The nose leg of a parachute-landed drone has two springy members with an arch of the same wire between them, and this is the front one. Measure from the middle of its clamp, x forward and z up. The clamp grips a 5 mm round along x and is 42 mm long; 15 mm behind its middle a socket 25 mm deep, open at its top, goes straight up from a pocket that clears a bend of 10 mm radius, to keep the leg from swinging sideways. The foot must end at x = -325, z = -220. The rear member, also 5 mm, lies 5 mm above it over the last 90 mm, where the two are bound together. The arch lies against this one's rear side from 96 to 110 mm below the clamp's middle and is bound to it there, so the wire must be straight at that place. Setting down at 1 m/s should do no harm. Under the parachute, at 4.5 m/s, the leg may bend for good, as crews carry spares, so it must be cheap. Build 40 a year plus spares.

As a spare that gets bent, it should be one piece of wire with no fittings: 5 mm stainless spring steel, blackened, about 530 mm long. All its bends lie in one plane, so it can be made and checked flat.

The upper end turns up 24 mm into the socket. From there the wire runs forward through the clamp and turns down 12 mm ahead of it, both bends with a 10 mm radius.

Below, it sweeps back to the foot in three easy curves of 80, 200 and 250 mm radius. They share the bending out along the wire, where a sharp knee would collect it in one place. Between the first two, 43 mm of straight wire takes the arch. The last stretch is straight and nearly level, falling less than 4 mm in 105 mm, so it slides on the ground and gives the rear member a line to lie against.

The model, in CadQuery:

```python
"""Nose front rod, drawn in the aircraft's frame: the middle of its clamp lies at x = 369, z = 223."""

import math
import cadquery as cq

LEG_D = 5
NOSE_PAD_Z = 223
NOSE_PAD_XS = (279, 369)
TANG_X, TANG, TANG_R = -15, 24, 10  # the rod's upper end is a tang that stands in the socket above its clamp, so that the leg cannot turn there
NOSE_FRONT_TANG = [(NOSE_PAD_XS[1] + TANG_X, NOSE_PAD_Z + TANG), (NOSE_PAD_XS[1] + TANG_X, NOSE_PAD_Z, TANG_R)]
NOSE_FRONT_ROD = [*NOSE_FRONT_TANG, (402, NOSE_PAD_Z, 10), (389, 150, 80), (312, 46, 200), (180, 8, 250), (44, 3.4)]


def bend(before, corner, after, r):
    """Start, middle and end of the arc that rounds a corner."""
    a, b = (before - corner).normalized(), (after - corner).normalized()
    half = a.getAngle(b) / 2
    return corner + a * (r / math.tan(half)), corner + (a + b).normalized() * (r / math.sin(half) - r), corner + b * (r / math.tan(half))


def trace(corners):
    """Lines and arcs through corners (x, y) or (x, y, radius)."""
    points = [cq.Vector(*c[:2]) for c in corners]
    path = cq.Workplane("XZ").moveTo(*corners[0][:2])
    for k in range(1, len(corners)):
        if len(corners[k]) > 2:
            start, middle, end = bend(points[k - 1], points[k], points[k + 1], corners[k][2])
            path = path.lineTo(start.x, start.y).threePointArc((middle.x, middle.y), (end.x, end.y))
        else:
            path = path.lineTo(*corners[k])
    return path


corners = NOSE_FRONT_ROD
d = LEG_D

path = trace(corners)
top_x, top_z = corners[0]

result = (
    cq.Workplane(cq.Plane(origin=(top_x, 0, top_z), xDir=(1, 0, 0), normal=(0, 0, -1)))
    .circle(d / 2)
    .sweep(path)
)
```
